Please design the piece that carries a robot arm on its base plate. Heights are from the plate's top.

- Plate: four M8 threads on a 148 mm circle at 45°, and two 6 mm dowels standing 6 mm proud on the same circle at 0° and 180°. The dowels' spacing may be off by up to 1 mm.
- Arm: a 99.92 mm spigot comes down to 42.5. Above it a shoulder, 107 across, needs a seat at 55.5. The spigot has ten radial M4 threads at 51.5, every 36° from 18°, and takes 3 mm radial pins at 51 (9, 63, 135, 189, 243, 297°). An 8.5 mm rubber band, 118 across, fills the gap from 47.5 to 56.
- Supply socket at the back, at 90°: axis at 18, M20 × 1.5 shank 7 long, 27 mm plug.

Cable plugs need 30 mm of height under the spigot, and an earth lead ends inside. Loads are 210 N m tilting, 204 N m twisting and 300 N down. Dust and splashes stay out. We need 500 a year.

The piece is a stepped cup with a closed floor. At 500 a year a permanent die pays, so it is gravity cast in A356 and machined where it mates.

A 170 mm flange, 19 thick, takes the M8 screws. At worst, tilting in line with two opposite screws adds 210 / 0.148 = 1.4 kN to one of them. One dowel enters a 6.02 mm hole and locates the foot. The other enters an 8 mm long slot that points at the first, so it only fixes the angle and the spacing error does no harm.

The 118 mm barrel ends at 47.5. Above it a lip, 108 outside and 100 inside, takes the spigot, with ten 4.5 mm screw holes and six pin holes; the band covers them.

The plug would hit the flange, so a 28.5 mm seat is cut through it into the barrel. That leaves 7 mm of wall, the length of the socket's thread. The 6 mm floor leaves 36.5 mm for the plugs and carries an M4 earth screw.

The model, in FreeCAD:

```python
"""Foot. One dowel locates it, in a reamed hole. The other only clocks it, in a slot that points at the first, so their distance needn't match."""

import FreeCAD as App
import Part
from FreeCAD import Vector
from math import cos, radians, sin

SHOULDER_HEIGHT = 122  # mounting face to J2
BREAK = 0.3  # broken edge
LEAD_IN = 0.5  # chamfer of bores and spigots
CLEAR = {4: 4.5, 8: 9}
DOWEL_D, DOWEL_LENGTH = 6, 12

NOSE = 66  # the housing's end at the output
SEAM = 8.5
LIP = SEAM - 0.5
LIP_D, SPIGOT_D = 108, 100  # a port takes the next output flange
SCREW, PORT_SCREWS = 4, 10
SEAM_DOWEL_D = 3
DOWEL_ANGLES = (9, 63, 135, 189, 243, 297)  # unevenly spaced, so that a seam closes one way only

FOOT_D, FOOT_FLANGE, FOOT_BARREL, FOOT_PCD = 170, 19, 118, 148
FOOT_SHOULDER = SHOULDER_HEIGHT - NOSE - SEAM
FOOT_FLOOR, EARTH_X = 6, 30
FOOT_PIN_HOLE, FOOT_PIN_DEPTH, FOOT_SLOT = DOWEL_D + 0.02, DOWEL_LENGTH / 2 + 1, 8  # a hole and a slot take the plate's dowels
INLET_Z, INLET_Y, INLET_SEAT, INLET_THREAD = 18, 57, 28.5, 20  # M23 socket with an M20 x 1.5 shank


def between(count):
    return [(k + 0.5) * 360 / count for k in range(count)]


def polar(r, angle, z=0):
    return Vector(r * cos(radians(angle)), r * sin(radians(angle)), z)


def chamfered(corners):
    """An outline from corners (r, z), or (r, z, chamfer)."""
    points = []
    for k, (r, z, *chamfer) in enumerate(corners):
        here = Vector(r, 0, z)
        if not chamfer:
            points.append(here)
        else:
            for other in (corners[k - 1], corners[(k + 1) % len(corners)]):
                way = Vector(other[0], 0, other[1]) - here
                way.normalize()
                points.append(here + way * chamfer[0])
    return points


def turn(corners):
    """Revolves a half section about the z axis."""
    points = chamfered(corners)
    half = Part.Face(Part.makePolygon(points + [points[0]]))
    return half.revolve(Vector(0, 0, 0), Vector(0, 0, 1), 360)


def lip_holes(angles, dia, z):
    """Radial holes through the lip."""
    start = SPIGOT_D / 2 - 1
    depth = LIP_D / 2 + 1 - start
    return [Part.makeCylinder(dia / 2, depth, polar(start, a, z), polar(1, a)) for a in angles]


def slot(length, width, depth, at):
    """A slot along x, upward from the middle of its mouth."""
    x, r = (length - width) / 2, width / 2
    a, b, c, d = Vector(-x, -r, 0), Vector(x, -r, 0), Vector(x, r, 0), Vector(-x, r, 0)
    outline = Part.Wire([
        Part.LineSegment(a, b).toShape(),
        Part.Arc(b, Vector(x + r, 0, 0), c).toShape(),
        Part.LineSegment(c, d).toShape(),
        Part.Arc(d, Vector(-x - r, 0, 0), a).toShape(),
    ])
    return Part.Face(outline).extrude(Vector(0, 0, depth)).translated(at)


def foot_corners():
    bore, barrel, lip, top = SPIGOT_D / 2, FOOT_BARREL / 2, LIP_D / 2, FOOT_SHOULDER + LIP
    return [(0, 0), (FOOT_D / 2, 0, LEAD_IN), (FOOT_D / 2, FOOT_FLANGE, 1), (barrel, FOOT_FLANGE, 1), (barrel, FOOT_SHOULDER, BREAK),
            (lip, FOOT_SHOULDER), (lip, top, BREAK), (bore, top, LEAD_IN), (bore, FOOT_FLOOR), (0, FOOT_FLOOR)]


foot = turn(foot_corners())

cuts = lip_holes(between(PORT_SCREWS), CLEAR[SCREW], FOOT_SHOULDER + LIP / 2)
# Radial spring dowels, 1.5 diameters from the lip's edge: they clock a seam, and take its torque and tilting moment in shear.
cuts += lip_holes(DOWEL_ANGLES, SEAM_DOWEL_D, FOOT_SHOULDER + LIP - 1.5 * SEAM_DOWEL_D)

cuts += [Part.makeCylinder(CLEAR[8] / 2, FOOT_FLANGE + 2, polar(FOOT_PCD / 2, a, -1)) for a in between(4)]

hole = Vector(FOOT_PCD / 2, 0, 0)
cuts.append(Part.makeCylinder(FOOT_PIN_HOLE / 2, FOOT_PIN_DEPTH, hole))
cuts.append(Part.makeCylinder((DOWEL_D - 0.2) / 2, FOOT_PIN_DEPTH + 1, hole))
cuts.append(slot(FOOT_SLOT, FOOT_PIN_HOLE, FOOT_PIN_DEPTH, Vector(-FOOT_PCD / 2, 0, 0)))

cuts.append(Part.makeCylinder(4 / 2, FOOT_FLOOR + 2, Vector(EARTH_X, 0, -1)))  # earth screw

inlet = Vector(0, INLET_Y, INLET_Z)
cuts.append(Part.makeCylinder(INLET_SEAT / 2, FOOT_D / 2 - INLET_Y + 1, inlet, Vector(0, 1, 0)))
cuts.append(Part.makeCylinder(INLET_THREAD / 2, 12, inlet, Vector(0, -1, 0)))

for tool in cuts:
    foot = foot.cut(tool)

result = foot
Part.show(result)
```
